- Outer wall of a cassette in which a flat cable band winds and unwinds as a wheel unit swivels ±135°.
- Datum: swivel axis, and the top of the steel pad that the wall stands on.
- A spool 474 mm in diameter turns inside; its lid ends 102 mm above the pad.
- Screw heads, 18 mm across, stand on the pad on a 455 mm circle.
- The band is 16 mm thick and 54 mm high, with its lower edge 40 mm above the pad. It leaves in a straight line at x = 231, toward +y, through a beam whose face is at y = 260, and must be held there so that winding doesn't pull on the cables beyond.
- Beams overhead start 120 mm above the pad. Under their ends, at y = 240 to 260 and y = -240 to -260, are ledges that start 110 mm above the pad.
- Spray gets in. 120 a year.

The wall has to guide the band round and then let it go in a straight line. One strip does both: 3 mm S235, laser-cut, rolled, and stitch-welded to the pad from outside.

The inside radius is 240 mm. That leaves 3 mm round the spool and 3.5 mm to the screw heads. The strip is 102 mm high, level with the lid, so the band can't climb out, and there are 18 mm left under the beams. The wall's outside, at a radius of 243 mm, reaches 3 mm under the ledges, with 8 mm left there.

The roll covers 330°. It then leaves a mouth of about 26 mm beside the straight tail, and the 16 mm band passes through it. The tail runs 190 mm along the band's way out. Its inner face is at x = 240, just 1 mm from the band's side. Near its end are three 10 x 6 mm slots, 48, 64 and 84 mm up, for cable ties that take the pull of winding. A 6 mm flat ends the rolled side.

CAD program (OpenSCAD, mm):

```openscad
// Outer anchor. The cassette's wall, about the swivel. The band leaves along its tail.

$fn = 360;
eps = 0.01;

DECK_Z = 840;
DECK_T = 5;
FRAME_TOP = DECK_Z - DECK_T;
RAIL = [100, 180, 6];
FRAME_Z = FRAME_TOP - RAIL[1];
MEMBER_WAY_X = 231;
MOTOR_LEAD = 16;
PAD = [540, 620, 25];
PAD_SEAT = 5;
PAD_FACE = FRAME_Z - PAD[2];
PAD_Z = PAD_FACE + PAD_SEAT;
RING_H = 56;
TRAY_SEAT = 3;
TRAY_TOP = PAD_Z - RING_H;  // the ring's seat
TRAY_FACE = TRAY_TOP + TRAY_SEAT;
LOOP_T = 3;
LOOP_POST_H = 110;
LOOP_H = 60;
LOOP_LID_T = 2;
LOOP_Z = TRAY_FACE + LOOP_POST_H + LOOP_T;
WALL_R = MEMBER_WAY_X + MOTOR_LEAD / 2 + 1;
WALL_SWEEP = 330;
WALL_TAIL = 190;
WALL_H = LOOP_Z + LOOP_H + LOOP_LID_T - FRAME_Z;
ANCHOR_FLAT = 6;  // the flat at the end of a rolled bend
ANCHOR_SLOT = [10, 6];  // slots for cable ties
ANCHOR_TIES = [8, 24, 44];
ANCHOR_EDGE = 15;

function polar(r, angle) = [r * cos(angle), r * sin(angle)];

// One face of the rolled strip, from the tail's end, clockwise round the bend, to the end of the flat.
function strip_face(r) = [
    [r, WALL_TAIL],
    for (a = [0 : 360 / $fn : WALL_SWEEP]) polar(r, -a),
    polar(r, -WALL_SWEEP) + polar(ANCHOR_FLAT, -WALL_SWEEP - 90)
];

// A rounded opening, centred on the origin.
module window(size, r = 6) {
    offset(r = r)
        square([size[0] - 2 * r, size[1] - 2 * r], center = true);
}

module strip() {
    inner = strip_face(WALL_R);
    outer = strip_face(WALL_R + LOOP_T);
    linear_extrude(WALL_H)
        polygon(concat(outer, [for (i = [len(inner) - 1 : -1 : 0]) inner[i]]));
}

// Slots for the ties of the band that starts band_up over the strip's foot.
module tie_slots(band_up) {
    for (up = ANCHOR_TIES)
        translate([WALL_R - eps, WALL_TAIL - ANCHOR_EDGE, band_up + up])
            rotate([90, 0, 90])
                linear_extrude(LOOP_T + 2 * eps)
                    window(ANCHOR_SLOT, 2);
}

difference() {
    strip();
    tie_slots(LOOP_Z - FRAME_Z);
}
```
